We need a bumper for one rotor of a palm-sized quadcopter, 800,000 a year. It must go on and come off by hand, because the arm can't fold with it in place. Put the origin on the floor under the rotor's axis, with x pointing away from the arm's hinge. The 45 mm propeller turns at z 30. Below it the motor pod offers a round seat of 4.6 mm radius from z 12.8 to 15.7, made up of four lands 25° to 35° wide, with the 5.8 mm wide arm on the hinge side; under each land a barb stands out 0.3 mm. Above z 15.7 a latch occupies the pod's outer side. A flat wall facing any direction within 65° of x must touch the bumper before the blades, in light bumps at indoor flying speed. The craft weighs only 44 g, so every tenth of a gram counts.

Gripping by hand and giving way in a bump both ask for a tough, springy plastic, so this is injection moulded in PP.

The collar is a C, 2.9 mm high with a wall of 1.8 mm, and its 6 mm gap passes the arm. Its bore is 0.1 mm smaller in radius than the seat, so it clamps, and the barbs below keep it from dropping off. It goes on from below and pulls off downward.

The rim runs at 28.6 mm radius, 6 mm outside the blade tips, and spans 98°. That is enough for walls up to 65° off x. At that angle the rim's end still reaches 30.2 × cos 16° = 29 mm, against 22.5 for the blade.

The rim is thickest in the middle, 2.4 mm wide, and thins to 1.6 mm at its ends to save mass. Two 2.8 mm spokes curve out under the propeller and up to the rim. They thin to 1.8 mm at their tips, because the rim is only 1.9 mm wide there. They will fold in a hard crash.

The bumps in the brief set their thickness. A push of 1 N on the middle of the rim acts some 20 mm above the collar and would bend a pair of 1.8 mm spokes by about 7 mm. The wall reaches the blades after 31 − 22.5 = 8.5 mm, so such a guard would take up only 8.5² / (2 × 7) = 5 mJ. That stops 44 g at 0.5 m/s, but at 1 m/s, a slow walk, the craft brings 22 mJ. Stiffness rises with the fourth power of the diameter, so at 2.8 mm the same push bends the pair by 1.2 mm. The thinner tips and the rim's own give bring this to about 1.4 mm. The guard then takes 8.5² / (2 × 1.4) = 26 mJ, for 0.17 g more than with 1.8 mm spokes.

At the rim's ends the travel is only 29 − 22.5 = 6.5 mm, and one spoke bears nearly all of the push. It too gives about 1.4 mm per newton, so it takes 6.5² / (2 × 1.4) = 15 mJ. That is enough, because a wall 65° off x lies square ahead of the craft or behind it, and two guards share the 22 mJ.

Spokes this stiff ask more of the collar. A bump of 22 mJ on the middle of the rim peaks at √(2 × 22 / 1.4) = 5.6 N. That tips the collar about the latch above its outer side, and the two barbs near the hinge, 7 mm from there, must hold 5.6 × 20 / 7 = 16 N. With a wall of 1.4 mm, all four barbs together would let go at a pull of about 20 N, so these two would hold some 10 N and the guard would come off. The collar's wall is therefore 1.8 mm, for 0.03 g more. This nearly doubles its grip: the two barbs hold about 19 N, the other two help, and the guard comes off at just under 40 N, still by hand. Try both the bump and the pull on the first mouldings.

CAD program (CadQuery, mm):

```python
"""Guard. About the rotor's axis, X away from the hinge."""

import math
import cadquery as cq

BEAM_WIDTH = 5.8
ARM_TOP = 19.9
POD_R, POD_DRAFT = 4.5, 0.6
COLLAR_D, COLLAR_BOTTOM, COLLAR_TOP, COLLAR_GAP, COLLAR_GRIP = 12.6, 12.8, 15.7, BEAM_WIDTH + 0.2, 0.1
POD_BARB = 0.3
SPOKE_D, SPOKE_TIP, SPOKE_ANGLE = 2.8, 1.8, 39  # stiff enough for a bump at 1 m/s; the tip is no wider than the rim
SPOKE_PATH = [(4.6, 14.3), (14, 16.3), (21.5, 18.8), (25.6, 22.6), (27.8, 27.8), (29.2, 33.4)]  # radius, height
RIM_IN, RIM_Z, RIM_ARCH, RIM_ANGLE = 28.6, 32.3, 4, 49
RIM_MIDDLE, RIM_END = (2.4, 2.2, 1.6), (1.6, 1.5, 0)  # its oval section: width, height, and how far the outer edge flares above the inner


def slope(degrees):
    return math.tan(math.radians(degrees))


def polar(radius, degrees):
    return radius * math.cos(math.radians(degrees)), radius * math.sin(math.radians(degrees))


def loop(points, span=6):
    """A smooth closed curve through the points, in edges of span points each."""
    steps = list(range(len(points) + 1))
    whole = cq.Edge.makeSpline([cq.Vector(*p) for p in points], periodic=True, parameters=steps)._geomAdaptor()
    spots, ways = [cq.Vector(whole.Value(s)) for s in steps], [cq.Vector(whole.DN(s, 1)) for s in steps]
    return cq.Wire.assembleEdges(
        [
            cq.Edge.makeSpline(spots[k : k + span + 1], tangents=[ways[k], ways[k + span]], parameters=steps[k : k + span + 1], scale=False)
            for k in range(0, len(points), span)
        ]
    )


def land_radius(z):
    """The lands on the pod narrow upward, so that the core forms them and their barbs."""
    return POD_R + 0.02 + (ARM_TOP - z) * slope(POD_DRAFT)


def rim_section(angle):
    """The guard's rim at an angle from its middle: the height of its centre line, its width, its height and its flare."""
    full = 1 - (angle / RIM_ANGLE) ** 2
    return RIM_Z + RIM_ARCH * full, *(end + (middle - end) * full for middle, end in zip(RIM_MIDDLE, RIM_END))


sections = []
for k in range(-6, 7):
    angle = RIM_ANGLE * k / 6
    z, width, height, flare = rim_section(angle)
    oval = [(RIM_IN + width / 2 * (1 + cos), 0, z + (height * sin + flare * cos) / 2) for cos, sin in (polar(1, 90 + 45 * i) for i in range(8))]
    sections.append(loop(oval, 4).rotate((0, 0, 0), (0, 0, 1), angle))
rim = cq.Workplane(obj=cq.Solid.makeLoft(sections)).faces("%PLANE").edges().fillet(0.5)

path = cq.Edge.makeSpline([cq.Vector(r, 0, z) for r, z in SPOKE_PATH])
rings = []
for k in range(13):  # the spoke keeps its thickness where it bends most, and thins toward the rim
    part = k / 12
    d, way = SPOKE_D - (SPOKE_D - SPOKE_TIP) * part**5, path.tangentAt(part)
    plane = cq.Plane(origin=path.positionAt(part), xDir=cq.Vector(0, 1, 0).cross(way), normal=way)
    rings.append(cq.Workplane(plane).circle(d / 2).val())
spoke = cq.Solid.makeLoft(rings)

guard = (
    cq.Workplane("XY", origin=(0, 0, COLLAR_BOTTOM))
    .circle(COLLAR_D / 2)
    .extrude(COLLAR_TOP - COLLAR_BOTTOM)
    .moveTo(-COLLAR_D / 2, 0)
    .rect(COLLAR_D, COLLAR_GAP)
    .cutBlind(COLLAR_TOP - COLLAR_BOTTOM)
)
for side in (-1, 1):
    guard = guard.union(cq.Workplane(obj=spoke.rotate((0, 0, 0), (0, 0, 1), side * SPOKE_ANGLE)))
guard = guard.union(rim)

grip = [(land_radius(z) - COLLAR_GRIP, z) for z in (COLLAR_BOTTOM, COLLAR_TOP - 0.5)]
# the bore's lead-in runs on above the collar, and trims the spokes clear of the pod
bore = (
    cq.Workplane("XZ")
    .polyline([(0, COLLAR_BOTTOM), *grip, (grip[1][0] + 2 * (POD_BARB + COLLAR_GRIP), COLLAR_TOP + 0.5), (0, COLLAR_TOP + 0.5)])
    .close()
    .revolve(360, (0, 0, 0), (0, 1, 0))
)

result = guard.cut(bore)
```
